Four of these carry a 32 g camera assembly below a quadcopter's body and keep the rotors' 120 Hz vibration out of the picture: at most a quarter may pass. Each joins two parallel plates whose facing sides are 6 mm apart. Both plates have a 7.2 mm hole, in sheet 1.2 mm thick, with 2 mm of free height beyond it and at least 9.2 mm of free width. It must go in by hand and stay in. In a full climb the four are pulled with 0.7 N in all; the camera's head hangs ahead of them, so the front two take about 0.3 N each. It works from 0 to 35 °C, and 200,000 are needed a year.

To pass a quarter or less, the camera must hang well below 120 Hz. I aim for 40 Hz, which lets about an eighth through. With 32 g that asks for 2 N/mm, or 0.5 N/mm from each damper. A solid 8 mm silicone plug would give about 1.5 MPa × 50 mm² / 6 mm = 12.5 N/mm, and the camera would ring near 200 Hz.

So the damper is a hollow ball, 10 mm across, with a wall of only 0.55 mm at its middle. Reckoned as a thin shell, its stiffness is about 0.57 mm times the silicone's modulus. At the plug's 1.5 MPa that would be 0.86 N/mm: the camera would hang at 52 Hz, and 23% would pass, only just under a quarter. So the silicone must be softer, 25 Shore A or about 0.9 MPa, which gives 0.5 N/mm. The stiffness is an estimate until samples are measured. A full climb stretches the front two by about 0.3 / 0.5 = 0.6 mm.

At each end a 7.2 mm neck fills the hole, and an 8.8 mm flange holds behind the sheet. The flange is coned to lead it through. A 6 mm bore right through lets the flange fold inward during fitting and lets the pressed part be stripped off the pin that forms its hollow. Silicone stays soft in the cold.

The part in build123d (millimetres):

```python
"""Damper. A hollow ball between two necks; the cones on its flanges lead them through their holes."""

from build123d import *

WALL = 1.2
SUB = Mode.SUBTRACT
DAMPER_GAP = 6
DAMPER_BALL, DAMPER_NECK, DAMPER_FLANGE, DAMPER_BORE, DAMPER_WALL = 10, 7.2, (8.8, 1.3), 6, 0.55  # hollow, 0.5 N/mm: the camera hangs at about 40 Hz, the rotors hover at 120


def damper_room():
    """The bore and the ball's hollow; z = 0 at its middle."""
    bore, end, mouth = DAMPER_BORE / 2, DAMPER_GAP / 2 + WALL + DAMPER_FLANGE[1], DAMPER_GAP / 2 - 0.15
    with BuildPart() as room:
        with BuildSketch(Plane.XZ):
            with BuildLine():
                Polyline((bore, mouth), (bore, end), (0, end), (0, -end), (bore, -end), (bore, -mouth))
                ThreePointArc((bore, -mouth), (DAMPER_BALL / 2 - DAMPER_WALL, 0), (bore, mouth))
            make_face()
        revolve()
    return room.part


half, neck, room = DAMPER_GAP / 2, DAMPER_NECK / 2, damper_room()
flange, shoulder, top = DAMPER_FLANGE[0] / 2, neck + 0.4, half + WALL + DAMPER_FLANGE[1]
with BuildPart() as damper:
    with BuildSketch(Plane.XZ):
        with BuildLine():
            end = [(shoulder, half), (neck, half), (neck, half + WALL), (flange, half + WALL), (flange, half + WALL + 0.4), (neck - 0.2, top), (0, top)]
            Polyline(*end, *[(r, -z) for r, z in end[::-1]])
            ThreePointArc((shoulder, -half), (DAMPER_BALL / 2, 0), (shoulder, half))
        make_face()
    revolve()
    add(room, mode=SUB)

result = damper.part
```
